- The open end of a flat vacuum case needs a flange that takes a removable bonnet.
- Datum: centre of the joint face; x along the case's width.
- Case: 304 sheet, 89.4 x 25.2 mm outside with corners rounded by 1 mm, 83.4 x 19.3 mm inside. It ends 4.2 mm behind the joint face and is furnace brazed. Short welds hold it first, at x = ±19 to ±35 mm on both sides.
- A mechanism 83 mm wide and 19 mm high passes through. Its wheels, 19 mm high, span 80.6 mm; only its side rollers span 83 mm, and they stay within 7.2 mm of the case's middle plane.
- Bonnet: 111 x 50 mm. M5 screws at y = ±19.2 with x = 0, ±25, ±50, and at (±50, 0), reaching 12.5 mm past the joint. Dowels 5 mm at (-14, -20.7) and (14, 20.7).
- Gasket: copper, 1 mm thick, 84.4 x 20.3 mm inside, 4 mm wide, half sunk in each plate. The bonnet's knife ridge runs 1.2 mm outside the opening, its crest 0.35 mm below the joint.
- Each screw pulls 5 kN. The plates must close metal to metal.
- Bakeout 200 °C; leaks must be traceable with helium.
- 500 a year.

I mill it from 304 plate, 111 x 50 x 12.7 mm, which takes the full 12.5 mm of the M5 screws. The case enters a socket 8.5 mm deep with 0.05 mm a side for braze. A cutter that reaches so deep leaves larger corners than the case's 1 mm, so the socket widens to 33.2 mm over its last 9.5 mm at each end. The straight edges between stay close to the case for the welds.

The mouth is 84.4 x 20.3 mm, 0.5 mm outside the case's room on each of the four sides. Its corners, rounded by 2.7 mm, stand 0.4 mm inside the room's square ones, but the mechanism is only 80.6 mm wide at its full height, so nothing catches on them. Around it runs a well 0.8 mm deep and 4.2 mm wide, with a 90° ridge that mirrors the bonnet's. The crests stand 0.7 mm apart when the plates meet, and bite 0.15 mm into each side of the gasket.

A groove at each end leads helium from outside to the well. Joint face, ridge and holes are cut after brazing, because the furnace can distort them. The dowel holes are 0.01 mm tight.

The model, in build123d:

```python
"""Body flange."""

from build123d import *

EDGE = 0.5
SNUG = 0.01
BRAZE_GAP = 0.1
SHEET = 3
LAP = 0.05
CASE_W = 89.4
ROOM_H = 19.3
WALL = SHEET - LAP  # the case's wall, lapped inside
CASE_H = ROOM_H + 2 * WALL
SEAM_W = 1.2
SEAM_DEPTH = 0.2
PLATE_L, PLATE_W, PLATE_T, PLATE_R = 111, 50, 12.7, 3
BOLT = 5
BOLT_PITCH = 25
BOLT_ROW = 19.2
BOLTS = [(i * BOLT_PITCH, j * BOLT_ROW) for j in (-1, 0, 1) for i in range(-2, 3) if j or abs(i) == 2]
DOWEL = 5
DOWELS = [(-14, -20.7), (14, 20.7)]
SOCKET_L, SOCKET_W, SOCKET_DEPTH = CASE_W + BRAZE_GAP, CASE_H + BRAZE_GAP, 8.5
RELIEF_L, RELIEF_W, RELIEF_R = 9.5, 6.3, 2.7
SNIFF_W, SNIFF_DEPTH = 6, 0.6  # leak-check grooves
MOUTH_L, MOUTH_W, MOUTH_R = 84.4, 20.3, 2.7
RIDGE, CREST_W, WELL_OUT, WELL_DEPTH = 1.2, 0.1, 4.2, 0.8  # a 90 degree knife ridge and its well, measured from the mouth
GASKET_T, BITE = 1, 0.15  # 5 N m on the screws closes the plates
RIDGE_DEPTH = GASKET_T / 2 - BITE
RIDGE_H = WELL_DEPTH - RIDGE_DEPTH
RIDGE_IN, RIDGE_OUT = RIDGE - CREST_W / 2 - RIDGE_H, RIDGE + CREST_W / 2 + RIDGE_H
SNIFF_END = MOUTH_L / 2 + WELL_OUT + 0.7


def rounded(length, width, r, x=0, y=0):
    return [(x + i * length / 2, y + j * width / 2, r) for i, j in ((1, -1), (1, 1), (-1, 1), (-1, -1))]


def four_ways(quarter):
    half = quarter + [(-x, y, *r) for x, y, *r in quarter[::-1]]
    return half + [(-x, -y, *r) for x, y, *r in half]


def seal_line(out):
    return rounded(MOUTH_L + 2 * out, MOUTH_W + 2 * out, MOUTH_R + out)


PLATE_OUTLINE = rounded(PLATE_L, PLATE_W, PLATE_R)
JOINT_FACE = rounded(PLATE_L - 2 * SEAM_W, PLATE_W - 2 * SEAM_W, PLATE_R - SEAM_W)
SOCKET = four_ways([(SOCKET_L / 2, SOCKET_W / 2 + RELIEF_W, RELIEF_R), (SOCKET_L / 2 - RELIEF_L, SOCKET_W / 2)])


def outline(corners):
    with BuildSketch() as sketch:
        with BuildLine():
            Polyline([c[:2] for c in corners], close=True)
        make_face()
        for x, y, size in (c for c in corners if any(c[2:])):
            corner = sketch.vertices().sort_by_distance((x, y, 0))[0]
            (fillet if size > 0 else chamfer)(corner, abs(size))
    return sketch.sketch


def slab(corners, low, high):
    with BuildPart() as piece:
        with BuildSketch(Plane.XY.offset(low)):
            add(outline(corners))
        extrude(amount=high - low, dir=(0, 0, 1))
    return piece.part


def ridge():
    """The bonnet's knife ridge, crest down."""
    with BuildPart() as knife:
        for foot, side, mode in ((RIDGE_OUT, 1, Mode.ADD), (RIDGE_IN, -1, Mode.SUBTRACT)):
            for out, z in ((foot, WELL_DEPTH), (RIDGE + side * CREST_W / 2, RIDGE_DEPTH)):
                with BuildSketch(Plane.XY.offset(z)):
                    add(outline(seal_line(out)))
            loft(ruled=True, mode=mode)
    return knife.part


def seal_recess():
    """What is cut from a joint face: the gasket's recess round the ridge, the rim, and the leak-check grooves."""
    with BuildPart() as recess:
        add(slab(PLATE_OUTLINE, 0, SEAM_DEPTH))
        add(slab(JOINT_FACE, 0, SEAM_DEPTH), mode=Mode.SUBTRACT)
        add(slab(seal_line(WELL_OUT), 0, WELL_DEPTH))
        add(ridge(), mode=Mode.SUBTRACT)
        with BuildSketch(), GridLocations(PLATE_L, 0, 2, 1):
            SlotCenterToCenter(PLATE_L - 2 * SNIFF_END, SNIFF_W)
        extrude(amount=SNIFF_DEPTH)
    return recess.part


with BuildPart() as flange:
    add(slab(PLATE_OUTLINE, -PLATE_T, 0))
    add(slab(seal_line(0), -PLATE_T, 0), mode=Mode.SUBTRACT)
    add(slab(SOCKET, -PLATE_T, SOCKET_DEPTH - PLATE_T), mode=Mode.SUBTRACT)
    add(seal_recess(), rotation=(180, 0, 0), mode=Mode.SUBTRACT)
    with Locations(*BOLTS):
        Hole(BOLT / 2)
    with Locations(*DOWELS):
        Hole((DOWEL - SNUG) / 2)
    with Locations(Plane(origin=(0, 0, -PLATE_T), x_dir=(1, 0, 0), z_dir=(0, 0, -1))), Locations(*BOLTS):
        CounterSinkHole(BOLT / 2, BOLT / 2 + EDGE, counter_sink_angle=90)

result = flange.part
```
